There's a 19 mm gap on each side of our glass lifter, between the frame and the main ballast, and I want it filled with useful weight. Measure from the steering axis and the floor.

The frame's flank is 57.15 mm from the middle and the main ballast starts at 76.2 mm. Both hang on the same two 38.1 mm pins, welded in at 148 mm behind the axis and 598 mm up, and at 322 mm ahead and 570 mm up. Their spacing can be a few millimetres out after welding.

The rear tyres turn underneath, up to 450 mm high. The frame's tail ends 268 mm behind the axis, at an end plate that stands 6 mm out past each flank, and its top is at 700 mm. The front pin sits on the axis of a mast that leans back 14°. Cables run down the mast's flank from 53 mm ahead of that axis, and bend in from behind between 730 and 620 mm up. One person has to hang it. 300 a year, outdoors.

The gap sets the thickness at 19.05 mm, a stock plate size. Ballast needs mass and no strength, so it is plain S235, laser-cut and painted.

The plate fills the side view from 262 mm behind the axis to the mast, and from 465 to 684 mm up, which leaves 15 mm above the tyres. Its front edge follows the mast's lean 46 mm ahead of the mast's axis, about 7 mm short of the cables. Above 605 mm the corner is cut back, so that they can bend in from behind.

The rear pin gets a round 39 mm hole, which locates the plate. The front one gets a slot of 47 × 39 mm, which takes up about 4 mm of spacing error either way.

Both holes have a chamfer of 7 mm × 45° on both faces, milled after the laser cutting, which clears the weld round the pin. There is only 0.45 mm round the pin, so with plain holes a 5 mm fillet would hold the plate nearly 5 mm off the frame. Even where the hole rests on its pin, the chamfer reaches 2 mm past such a weld. It leaves 5 mm of full bore and lets the same plate hang on either side.

A slot of 150 × 32 mm near the top is the hand grip. Sharp laser-cut edges would cut into the hand that carries the plate, so they are rounded to 2 mm on both faces before painting. The mass is 0.128 m² × 19.05 mm × 7.85 = 19 kg, fit for one person.

The part in FreeCAD (millimetres):

```python
"""Inner weight. x runs forward from the steering axis, y up from the floor, and z through the thickness."""

import math
import FreeCAD as App
import Part
from FreeCAD import Vector

T6 = 6.35
T25 = 25.4
MAST_TUBE = (114.3, 165.1, T6, 12.7)
TAIL_TUBE = (114.3, 203.2, T6, 9.5)
PIVOT_X = 180
PIVOT_Z = 1138
MAST_LEAN = 14
MAST_HALF = MAST_TUBE[0] / 2
TAIL_TOP = 700
TAIL_Z = TAIL_TOP - TAIL_TUBE[1] / 2
WEIGHT_Y = 76.2
WEIGHT_OUTLINE = ((-262, 465, 15), (240, 465, 130), (294, 297, 12), (478, 297, 15), (380, 684, 15), (-262, 684, 15))
WEIGHT_GRIP = (55, 650, 150, 32)
WEIGHT_HOLE, WEIGHT_SLOT = 39, 47  # the front hole is a slot, which takes up the weldment's error in the pins' spacing
WELD_CHAMFER, GRIP_ROUND = 7, 2  # clears the weld round each pin; spares the hand that carries the plate


def cos(angle):
    return math.cos(math.radians(angle))


def tan(angle):
    return math.tan(math.radians(angle))


def mast_x(z, forward=0):
    """Where the mast's axis, or a face so far ahead of it, passes a height."""
    return PIVOT_X + (PIVOT_Z - z) * tan(MAST_LEAN) + forward / cos(MAST_LEAN)


WEIGHT_PINS = ((-148, TAIL_Z), (mast_x(570), 570))


def outline(*corners):
    """A face through corners (x, y, radius), each rounded to its radius."""
    points = [Vector(x, y, 0) for x, y, _ in corners]
    ends = []
    for k, here in enumerate(points):
        radius = corners[k][2]
        back = (points[k - 1] - here).normalize()
        on = (points[(k + 1) % len(points)] - here).normalize()
        half = back.getAngle(on) / 2
        leg = radius / math.tan(half)
        middle = here + (back + on).normalize() * (radius / math.sin(half) - radius)
        ends.append((here + back * leg, middle, here + on * leg))
    edges = []
    for (start, middle, end), after in zip(ends, ends[1:] + ends[:1]):
        edges.append(Part.Arc(start, middle, end).toShape())
        edges.append(Part.LineSegment(end, after[0]).toShape())
    return Part.Face(Part.Wire(edges))


def slot(x, y, length, height):
    """A face with round ends, centred on a point and lying along x."""
    r = height / 2
    a = length / 2 - r
    return Part.Face(Part.Wire([
        Part.LineSegment(Vector(x - a, y - r, 0), Vector(x + a, y - r, 0)).toShape(),
        Part.Arc(Vector(x + a, y - r, 0), Vector(x + a + r, y, 0), Vector(x + a, y + r, 0)).toShape(),
        Part.LineSegment(Vector(x + a, y + r, 0), Vector(x - a, y + r, 0)).toShape(),
        Part.Arc(Vector(x - a, y + r, 0), Vector(x - a - r, y, 0), Vector(x - a, y - r, 0)).toShape(),
    ]))


def weight_holes():
    return [
        slot(*WEIGHT_GRIP).extrude(Vector(0, 0, T25)),
        Part.makeCylinder(WEIGHT_HOLE / 2, T25, Vector(*WEIGHT_PINS[0], 0)),
        slot(*WEIGHT_PINS[1], WEIGHT_SLOT, WEIGHT_HOLE).extrude(Vector(0, 0, T25)),
    ]


def rims(shape, above):
    """The edges of the openings on both faces: the grip lies above the rear pin, and the two pin holes don't."""
    return [
        edge
        for face in shape.Faces if face.BoundBox.ZLength < 1e-3
        for wire in face.Wires if not wire.isSame(face.OuterWire)
        and (wire.BoundBox.YMin > WEIGHT_PINS[0][1]) == above
        for edge in wire.Edges
    ]


# lies against the tail and the mast, and leaves a way for the cables on the mast's flank
(rear, low, _), (_, top, _) = WEIGHT_OUTLINE[0], WEIGHT_OUTLINE[-1]
p = outline(
    (rear, low, 15),
    (mast_x(low, 46), low, 15),
    (mast_x(605, 46), 605, 15),
    (mast_x(top, -20), top, 15),
    (rear, top, 15),
).extrude(Vector(0, 0, WEIGHT_Y - MAST_HALF))
for hole in weight_holes():
    p = p.cut(hole)
p = p.makeChamfer(WELD_CHAMFER, rims(p, False))
p = p.makeFillet(GRIP_ROUND, rims(p, True))

result = p
Part.show(result)
```
